A seat for a swivel caster under each corner of a machine's base frame. Positions are from the frame's outer corner.

- Above: two 40 mm wide steel sills with flat undersides meet at the corner. Inside them the corner is open.
- Below: the caster's top plate, 92 x 66 mm, its long side along the machine's width. It has four M6 holes at 72 x 46 mm.
- The swivel axis is 60 mm in from the machine's end and 55 mm in from its front or rear. The wheel touches the floor up to 32 mm away from that axis, in any direction.
- Worst load: a bump leaves the 220 kg machine, with the pump on its rear shelf, on two casters. That is 1079 N each.
- Casters must be replaceable; the pad need not be.
- 120 a year for 30 machines.

The caster's axis lies inside both sills, so the pad has to reach out from them and carry the wheel on its free part. It measures 96 x 70 mm, 2 mm more than the caster's plate on every side, and overlaps one sill by 28 mm and the other by 20 mm for welding.

At worst the wheel stands 20 + 32 = 52 mm from the end sill's edge. If that sill alone held the pad, the moment would be 1079 N x 52 mm = 56 N·m. On a section of 70 x 8 mm that is 75 MPa, well under the 235 MPa at which S235 yields.

Three of the four screw holes lie under the sills, where no nut would fit. All four are therefore tapped M6, and the 8 mm thickness gives them up to eight turns of thread.

The blank is laser-cut with 8 mm corner radii, then drilled and tapped.

The part in FreeCAD (millimetres):

```python
"""Caster pad. The origin is on the swivel axis, in the face that lies on the caster's plate; x runs along the machine's width, z up to the sills."""

import FreeCAD as App
import Part
from FreeCAD import Vector

SIDES = (-1, 1)
PAD_L, PAD_W, PAD_T, CASTER_HOLES = 96, 70, 8, (72, 46)


def corners(across, along):
    return [(i * across / 2, j * along / 2) for i in SIDES for j in SIDES]


def pierce(shape, d, places, reach=100):
    """Holes right through, along z."""
    holes = [Part.makeCylinder(d / 2, 2 * reach, Vector(x, y, -reach)) for x, y in places]
    return shape.cut(holes)


def slab(w, h, r, zs):
    height = zs[1] - zs[0]
    box = Part.makeBox(w, h, height, Vector(-w / 2, -h / 2, zs[0]))
    upright = [e for e in box.Edges if e.BoundBox.ZLength > height / 2]
    return box.makeFillet(r, upright)


part = slab(PAD_L, PAD_W, PAD_T, (0, PAD_T))
part = pierce(part, 6, corners(*CASTER_HOLES))

result = part
Part.show(result)
```
